A bench vise carries its maker's plate on one side of the body.

- It lies in a recess in the painted iron casting. The flat floor is 104 x 35 mm and 1.5 mm below the surface.
- The floor has two 2 mm holes on its long centre line, 67 mm apart, for drive pins with 3.5 mm heads.
- The plate must lie below the casting's surface, so that passing work and hands don't catch its edge.
- It meets oil, filings and wiping with rags, and carries no load.
- 2,000 a year, at the lowest cost that still looks decent.

A flat plate is enough. I cut it by laser from 1 mm aluminium 5052-H32, which doesn't rust in a damp shop, then tumble off the burrs and paint it black. No press tool has to be paid for at this volume.

In the 1.5 mm recess its face lies 0.5 mm below the casting's surface; only the domed pin heads stand 0.7 mm proud. The outline is a long hexagon, 74 mm by 30 mm at the middle and 20 mm at the ends, with corners rounded 1 mm. It leaves a margin of floor all round.

Two 2.3 mm holes, 67 mm apart, pass the 2 mm pins with a little room for error in the drilled casting, and the 3.5 mm heads still cover them. About 2.3 mm of metal remains between each hole and the plate's end.

The model, in CadQuery:

```python
"""Nameplate."""

import cadquery as cq

PLATE_L, PLATE_H, PLATE_END_H, PLATE_T = 74, 30, 20, 1
PLATE_PINS = [-33.5, 33.5]
PLATE_HOLE = 2.3


def both_sides(half):
    """A closed outline from its half, mirrored about the first axis."""
    return half + [(u, -v) for u, v in reversed(half) if v]


PLATE_OUTLINE = both_sides([(PLATE_L / 2, PLATE_END_H / 2), (0, PLATE_H / 2), (-PLATE_L / 2, PLATE_END_H / 2)])

plate = (
    cq.Workplane("XY")
    .polyline(PLATE_OUTLINE)
    .close()
    .extrude(PLATE_T)
    .edges("|Z")
    .fillet(1)
    .faces(">Z")
    .workplane(origin=(0, 0, 0))
    .pushPoints([(x, 0) for x in PLATE_PINS])
    .hole(PLATE_HOLE)
)

result = plate
```
